A drone stands on its hollow tail fin, whose two thin shells need a core that takes the ground load, hinges the rudder and holds its servo; 100 are needed a year. With the hinge's lower end as datum, 36 mm above ground, its upper end is 39 mm ahead and 162 mm higher, on a 2 mm wire that must pull out from below. Inside, the fin is about 7 mm thick at the ground and 24 mm thick 212 mm above it; the servo, 36 × 30 × 15 mm with three lugs and its arm 128 mm up the hinge, sits under a 53 × 52 × 1.5 mm cover on the right, its shaft parallel to the hinge and 62 mm ahead, its lead coming from above. Allow 50 N standing, 6.6 J at touch-down, and wet grass.

Foot, hinge and servo seat must keep their places relative to each other, so they are one piece. Its tapering, curved sides and pockets suit sintered PA12.

The lowest 28 mm are solid and stand 0.6 mm out below the shells, so on level ground nylon bears and not a thin edge. Below the rudder the foot runs on to within 1.3 mm of the shells' trailing edge, a wall and a bond line. If it ended 14 mm behind the hinge, it would be 25 mm short, and that edge would strike first with the tail more than 1.4° low; here that takes over 20°. Standing, the foot bears about 0.2 MPa. It has no spring, so the touch-down must be drop tested.

Above it a strip behind the leading edge and a web ahead of the rudder join the shells. The web is about 3.5 mm thick where the rudder's round nose comes closest. The wire runs in 2.3 mm bores above and below the rudder. A dab of silicone keeps it in. Under the rudder the bore opens round the wire's last 6 mm into a slot, 4 mm wide and 14 mm long fore and aft, for slim long-nose pliers. In a 4 mm bore they couldn't grip it: the wire ends 7 mm above the ground, and would have only 1 mm of room all round. The slot leaves about 1 mm of nylon on each side, bonded to the shells.

Two 2 mm ribs carry the servo's bay. It has an open pocket, seats and pilot holes for the lugs and, for the cover, a flat rim that stands out through a window in the right shell. A 10 mm hole in the upper rib passes the lead.

CAD program (FreeCAD, mm):

```python
"""Fin frame. x runs forward, y up from the ground, z to the right; the hinge's lower end, the brief's datum, is at (-1026, 36, 0)."""

import math
import FreeCAD as App
import Part
from FreeCAD import Vector

HULL_WALL = 1.2
WING_WALL = 0.5
GLUE = 0.15  # bond line
FIN_DRAW = 0.95  # what is left of a wall where it is drawn down over the fin
SEAM = 0.09  # from a parting to the rim of each half
HULL_ROOM = HULL_WALL + GLUE
DRAFT = 1.5
BLEND, BLUNT = 10, HULL_WALL + 0.9  # where the fin grows out of the fuselage: radius of the blend; of its trailing edge
PRINT_WALL = 1.5
SMALL_PILOT = 1.75
HULL = [  # x, half width, bottom, top
    (-1055, 40, 228, 308), (-980, 42, 222, 308), (-900, 43, 217, 308), (-750, 43, 216, 308), (-600, 46, 212, 320), (-450, 56, 199, 339),
    (-300, 74, 181, 359), (-150, 98, 170, 379), (0, 119, 166, 394), (150, 130, 163, 400), (300, 131, 162, 391), (420, 121, 169, 369),
    (520, 98, 187, 336), (590, 66, 208, 303), (635, 35, 224, 274), (660, 13, 233, 257)]
HULL_FULLNESS = 2.25
TAIL_END = HULL[0][0]
FIN_LEAD_HOLE = (90, 10)
HALF_EDGE = WING_WALL + SEAM
FIN_ROWS = [  # y, leading edge, trailing edge, rise, thickness
    (0, -1016, -1074, 0, 9), (18, -986, -1070, 0, 11), (52, -953, -1061, 0, 13), (107, -916, -1048, 0, 16), (148, -881, -1038, 0, 19),
    (183, -843, -1029, 0, 21), (212, -801, -1022, 0, 26), (245, -745, -1014, 0, 34)]
FIN_STEP = 14
RUDDER, RUDDER_HORN_Y = ((-1026, 36), (-987, 198)), 160  # hinge line: x, y at each end
FIN_SKID, FIN_FOOT, FIN_FRAME_TOP, FIN_FRAME_FRONT = 0.6, 28, 211, -816  # the frame in the fin: stands out below; is solid up to here; its top and front
FIN_WEB, WIRE_WELL = 9.5, (14, 4)  # the frame's web, from the hinge; the slot for pliers round the lower end of the rudder's wire: length, width
PUSHROD = 62
SERVO = (40, 70, 3, 39, 15)  # x from and to, y from and to, thickness
SERVO_LUGS, LUG_THICK, LUG_HALF, SERVO_PLAY = [(36, 10), (36, 26), (74, 11)], 1.5, 3.5, 0.3
LUG_Z = -LUG_THICK / 2  # on the servo's middle plane, so that it is turned over for the right side
COVER = (30, 83, -8, 44)
COVER_CORNER = 5
COVER_SCREWS = [(x, y) for x in (35, 78) for y in (-2, 38)]
HINGE_BORE = 2.3
WIRE_SEAT = 10
WIRE_GRIP = 6
WIRE_START = -30  # along the hinge; the rudder's wire starts in the foot, and is drawn out from below
SERVO_LEAD_Y = 24


def steps(a, b, count):
    return [a + (b - a) * k / count for k in range(count + 1)]


def slopes(rows, k):
    def rates(j):
        a, b = rows[j], rows[j + 1]
        return [(v - u) / (b[0] - a[0]) for u, v in zip(a[1:], b[1:])]
    before, after = rates(max(k - 1, 0)), rates(min(k, len(rows) - 2))
    return [2 * p * q / (p + q) if p * q > 0 else 0 for p, q in zip(before, after)]


def through(rows, x):
    """The row at x, on curves that pass through the rows and never overshoot them."""
    k = min(max(sum(row[0] <= x for row in rows) - 1, 0), len(rows) - 2)
    h = rows[k + 1][0] - rows[k][0]
    t = (x - rows[k][0]) / h
    if not 0 <= t <= 1:
        return [a + t * (b - a) for a, b in zip(rows[k][1:], rows[k + 1][1:])]
    return [(1 - t) ** 2 * ((1 + 2 * t) * a + t * h * p) + t * t * ((3 - 2 * t) * b + (t - 1) * h * q)
            for a, b, p, q in zip(rows[k][1:], rows[k + 1][1:], slopes(rows, k), slopes(rows, k + 1))]


def evenly(rows, a, b, step):
    """Stations from a to b at even distances along the outline: a loft through uneven sections bulges."""
    fine = steps(a, b, 400)
    sizes = [through(rows, x) for x in fine]
    run = [0]
    for p, q in zip(sizes, sizes[1:]):
        run.append(run[-1] + math.hypot(fine[1] - fine[0], max(abs(v - u) for u, v in zip(p, q))))
    table = list(zip(run, fine))
    return [through(table, s)[0] for s in steps(0, run[-1], max(round(run[-1] / step), 3))]


def lofted(*runs):
    """One solid through several runs of sections; each run begins where the last one ends."""
    skin = [face for run in runs for face in Part.makeLoft(run, False, len(run) == 2, False, 8).Faces]
    shell = Part.Compound([Part.Face(runs[0][0]), *skin, Part.Face(runs[-1][-1])])
    shell.sewShape()
    return Part.Solid(shell.Shells[0])


def crossing(rising, low, high):
    """Where a function passes zero, from below at low to above at high."""
    for _ in range(22):
        middle = (low + high) / 2
        low, high = (middle, high) if rising(middle) < 0 else (low, middle)
    return low


def curve(points):
    spline = Part.BSplineCurve()
    spline.interpolate(Points=points, Parameters=[float(k) for k in range(len(points))])
    return spline.toShape()


def block(x0, x1, y0, y1, z0, z1, at=App.Placement()):
    return Part.makeBox(x1 - x0, y1 - y0, z1 - z0, Vector(x0, y0, z0)).transformed(at.toMatrix())


def rod(start, end, d, at=App.Placement()):
    start, end = Vector(start), Vector(end)
    return Part.makeCylinder(d / 2, (end - start).Length, start, end - start).transformed(at.toMatrix())


def slab(x0, x1, y0, y1, z0, z1, radius, at=App.Placement()):
    """A block with its upright edges rounded."""
    box = block(x0, x1, y0, y1, z0, z1)
    upright = [e for e in box.Edges if e.BoundBox.XLength < 0.01 and e.BoundBox.YLength < 0.01]
    return box.makeFillet(radius, upright).transformed(at.toMatrix())


def hull_distance(point):
    """Of a point from the fuselage's skin; negative inside."""
    def size(x, y, z):
        half, low, high = through(HULL, x)
        tall = (high - low) / 2 - math.tan(math.radians(DRAFT)) * abs(y)
        return (abs(y / half) ** HULL_FULLNESS + abs((z - (low + high) / 2) / tall) ** HULL_FULLNESS) ** (1 / HULL_FULLNESS)
    x, y, z = point.x, -point.z, point.y  # the hull's rows have z up
    here = size(x, y, z)
    return (here - 1) * 0.01 / math.hypot(size(x + 0.01, y, z) - here, size(x, y + 0.01, z) - here, size(x, y, z + 0.01) - here)


def fin_skin(y, u):
    nose, tail, rise, thick = through(FIN_ROWS, y)
    s, chord = u * u, nose - tail
    half = 5 * thick * (0.2969 * abs(u) - 0.126 * s - 0.3516 * s ** 2 + 0.2843 * s ** 3 - 0.1036 * s ** 4) + HALF_EDGE * s
    return Vector(nose - chord * s, y, rise + math.copysign(1, u) * half)


def fin_point(y, u, inset=0.0, fade=2):
    """u runs from -1 at the trailing edge below, round the nose at 0, to 1 at the trailing edge above."""
    way = fin_skin(y, u + 1e-4) - fin_skin(y, u - 1e-4)
    way.normalize()
    sweep = through(FIN_ROWS, y + 0.5)[0] - through(FIN_ROWS, y - 0.5)[0]  # a swept nose keeps its wall; the allowance fades toward the flanks
    return fin_skin(y, u) + Vector(-way.z - (math.hypot(1, sweep) - 1) * max(way.z, 0) ** fade, 0, way.x) * inset


def u_at(x, y):
    nose, tail = through(FIN_ROWS, y)[:2]
    return math.sqrt((nose - x) / (nose - tail))


def height(x, y):
    """z of the fin's upper skin: half its thickness there."""
    return fin_skin(y, u_at(x, y)).z


def fin_solid(y0, y1, inset, first, last):
    def ring(y):
        below = [fin_point(y, u, inset) for u in steps(-last, -first, 16)]
        above = [fin_point(y, u, inset) for u in steps(first, last, 16)]
        return Part.Wire([curve(below), Part.makeLine(below[-1], above[0]), curve(above), Part.makeLine(above[-1], below[0])])
    return Part.makeLoft([ring(y) for y in evenly(FIN_ROWS, y0, y1, FIN_STEP)], True, False, False, 8)


def fin_blended(buried, end, inset):
    """The fin grown out of the hull, from y = buried inside it to y = end, with a blend all round and a round trailing edge."""
    def point(y, u, depth):
        """Beyond 1, u is the middle of the round trailing edge."""
        last = u_at(through(FIN_ROWS, y)[1] + BLUNT, y)
        if abs(u) <= 1:
            return fin_point(y, u * last, depth - (BLUNT - HALF_EDGE) * u ** 12, 1)
        above, below = (fin_point(y, side * last, depth - BLUNT + HALF_EDGE) for side in (1, -1))
        arm = (above - below) * 0.5
        return (above + below) * 0.5 + Vector(-arm.z, 0, arm.x)

    us = [*steps(-1, 1, 32), 2]
    turns = [math.radians(a) for a in steps(12, 90, 5)]
    blend = [(BLEND - (BLEND + inset) * math.cos(a) - 0.8 * (1 - math.sin(a)), (BLEND + inset) * math.sin(a) - BLEND) for a in turns]  # off the body, under the panel

    def section(ys, depth):
        *flank, tail = [point(y, u, depth) for y, u in zip(ys, us)]
        return Part.Wire([curve(flank), Part.Arc(flank[-1], tail, flank[0]).toShape()])

    levels = [[crossing(lambda y: hull_distance(point(y, u, depth)) - off, buried, end) for u in us] for off, depth in blend]
    foot = sum(levels[-1]) / len(us)
    shares = [(y - foot) / (end - foot) for y in evenly(FIN_ROWS, *sorted((foot, end)), FIN_STEP)]
    flare = [section(ys, depth) for ys, (_, depth) in zip(levels, blend)]
    free = [section([y + (end - y) * share for y in levels[-1]], inset) for share in sorted(shares)[1:]]
    return lofted([section([buried] * len(us), inset), flare[0]], flare, [flare[-1], *free])


# The rudder's hinge on the fin's mean line, and the linkage on one side of it
hinge_start, hinge_end = (Vector(x, y, 0) for x, y in RUDDER)
hinge_length = (hinge_end - hinge_start).Length
hinge_frame = App.Placement(hinge_start, App.Rotation(Vector(0, 1, 0), hinge_end - hinge_start))  # x forward, y along the hinge
horn = (RUDDER_HORN_Y - hinge_start.y) * hinge_length / (hinge_end.y - hinge_start.y)
level = hinge_frame * App.Placement(Vector(0, horn, 0), App.Rotation())
rod_end = level.multVec(Vector(PUSHROD, 0, 0))
tilt = math.degrees(math.asin((height(rod_end.x, rod_end.y) + 1.2 - SERVO[4] / 2) / PUSHROD))
linkage = level * App.Placement(Vector(0, 0, 0), App.Rotation(Vector(0, 1, 0), -tilt))


def hinge_at(along):
    return hinge_frame.multVec(Vector(0, along, 0))


def hinge_half(along):
    """Half the fin's thickness there."""
    p = hinge_at(along)
    return height(p.x, p.y)


def hinge_nose(extra):
    cone = Part.makeCone(hinge_half(0) + extra, hinge_half(hinge_length) + extra, hinge_length)
    along = App.Placement(Vector(0, 0, 0), App.Rotation(Vector(1, 1, 1), 240))  # z to y, x to z
    return cone.transformed((hinge_frame * along).toMatrix())


def behind(x, a, b):
    return block(-150, x, a, b, -40, 40, hinge_frame)


def skin_edge():
    """How far ahead of the hinge the fixed skins end."""
    return 0.55 * hinge_half(0) + 0.5


def cover_outline(z0, z1, grow=0.0):
    x0, x1, y0, y1 = COVER
    return slab(x0 - grow, x1 + grow, y0 - grow, y1 + grow, z0, z1, COVER_CORNER + grow, linkage)


def servo_room():
    """The servo's pocket, the arm's swing, an open slot for its plugged lead and the lead's way on, seats for the lugs and all pilot holes."""
    x0, x1, y0, y1, thick = SERVO
    at, top, play, lug = linkage, thick / 2, SERVO_PLAY, LUG_HALF + SERVO_PLAY
    cuts = [block(x0 - play, x1 + play, y0 - play, y1 + play, -top - play, 20, at),
            block(PUSHROD - 11, PUSHROD + 11, -5, y0, -top + 1, 20, at)]
    for x, y in SERVO_LUGS:
        cuts.append(block(x - 4.3, x + 4.3, y - lug, y + lug, LUG_Z, 20, at))
        cuts.append(rod((x, y, top), (x, y, -top - 1), SMALL_PILOT, at))
    cuts.append(block(x1, COVER[1] - PRINT_WALL, SERVO_LEAD_Y - 5, SERVO_LEAD_Y + 5, -6.6, 20, at))
    cuts.append(rod((x1, SERVO_LEAD_Y, -2), (x1 + 25, SERVO_LEAD_Y, -2), 9, at))
    for x, y in COVER_SCREWS:
        cuts.append(rod((x, y, top + 1), (x, y, top - 7), SMALL_PILOT, at))
    return cuts


def make_fin_frame():
    # Between the shells, drawn with y up: the foot, a strip behind the leading edge, the rudder's web and hinges, and two ribs that carry the servo's bay
    top, (_, _, y0, y1), (length, width) = SERVO[4] / 2, COVER, WIRE_WELL
    room = fin_solid(FIN_FOOT, FIN_FRAME_TOP + 2, -6, 0.24, 0.92)
    room = room.cut([behind(FIN_WEB, -60, 250), cover_outline(-1, 30, 3), *(block(0, 200, y - 1, y + 1, -30, 30, linkage) for y in (y0 - 1, y1 + 1))])
    room = room.cut([block(x - 5.5, x + 5.5, y - 5, y + 5, -top, 0, linkage) for x, y in SERVO_LUGS])

    part = fin_blended(FIN_ROWS[-1][0], FIN_SKID - 3 * HULL_ROOM, FIN_DRAW * HULL_ROOM)
    part = part.common(block(TAIL_END - 50, FIN_FRAME_FRONT, 0, FIN_FRAME_TOP, -30, 30))
    part = part.cut(room)
    part = part.cut([behind(skin_edge() + 1, 0, hinge_length), hinge_nose(0.8), behind(-14, hinge_length - 1, 250)])  # below the rudder the foot runs on to the shells' trailing edge
    part = part.fuse(cover_outline(0, top)).removeSplitter()
    part = part.cut([cover_outline(top, 30, 0.3), *servo_room(),
                     rod((FIN_LEAD_HOLE[0], y1 - 2, -1), (FIN_LEAD_HOLE[0], y1 + 4, -1), FIN_LEAD_HOLE[1], linkage)])
    part = part.cut([rod(hinge_at(-60), hinge_at(hinge_length + WIRE_SEAT + 1), HINGE_BORE),
                     block(-length / 2, length / 2, -60, WIRE_START + WIRE_GRIP, -width / 2, width / 2, hinge_frame)])
    return part.removeSplitter()


result = make_fin_frame()
Part.show(result)
```
